Design the piece between a pressure screw and its stack of disc springs, which keeps a transformer coil under load as its paper shrinks. The screw turns on it while it is set, and the springs must stay centred.

Heights are in mm from the top of the steel shoe that carries the springs.

- Springs: six discs, 16.3 bore, 31.5 outside; the stack is 14.7 high when free and 11.6 when set.
- Shoe: 4 thick with a 16.5 hole. Under it is a wooden block, 15 thick, with an 18 hole on the same axis.
- Screw: M12 from above, with a flat tip 10.8 across. It may stand up to 1.5 off the springs' axis, as the core's thickness varies.
- Steel clamp: its underside is at 26.

The force is 3.9 kN as set and falls somewhat as the paper shrinks. The oil reaches 100 °C. Twelve go into each of 500 units, so 6000 a year.

I make this as a mushroom: a head for the screw and a pilot for the springs, turned in one piece from C45 bar. The screw's tip bears with 3900 / (π/4 x 10.8²) = 43 MPa, which C45 takes without being hardened.

The head is 35 across, so it covers the 31.5 discs, and 7 thick. With the springs free its top is at 21.7, which leaves 4.3 under the clamp for fitting. A seat 15 wide and 3 deep keeps the screw's tip from walking off, yet lets it stand 1.5 off centre.

The pilot is 16 in diameter, 0.3 less than the discs' bore, and 22 long. It passes the springs and the shoe and reaches 3.3 into the wooden block before loading, 6.4 when set. So it lines up springs, shoe and block from the start. A 1 mm chamfer on its tip helps it in.

CAD program (CadQuery, mm):

```python
"""Thrust cap. z = 0 is the underside of its head, 11.6 above the shoe's top when set. Its pilot guides the disc springs below that; the screw's tip stands in its seat, with play for the core's varying thickness."""

import cadquery as cq

THRUST_D, THRUST_T, THRUST_PILOT_D, THRUST_PILOT_L, THRUST_SEAT_D, THRUST_SEAT_DEPTH = 35, 7, 16, 22, 15, 3

result = (
    cq.Workplane("XY")
    .circle(THRUST_D / 2)
    .extrude(THRUST_T)
    .union(cq.Workplane("XY").circle(THRUST_PILOT_D / 2).extrude(-THRUST_PILOT_L))
    .faces("<Z")
    .chamfer(1)
    .faces(">Z")
    .workplane(origin=(0, 0, THRUST_T))
    .hole(THRUST_SEAT_D, THRUST_SEAT_DEPTH)
)
```
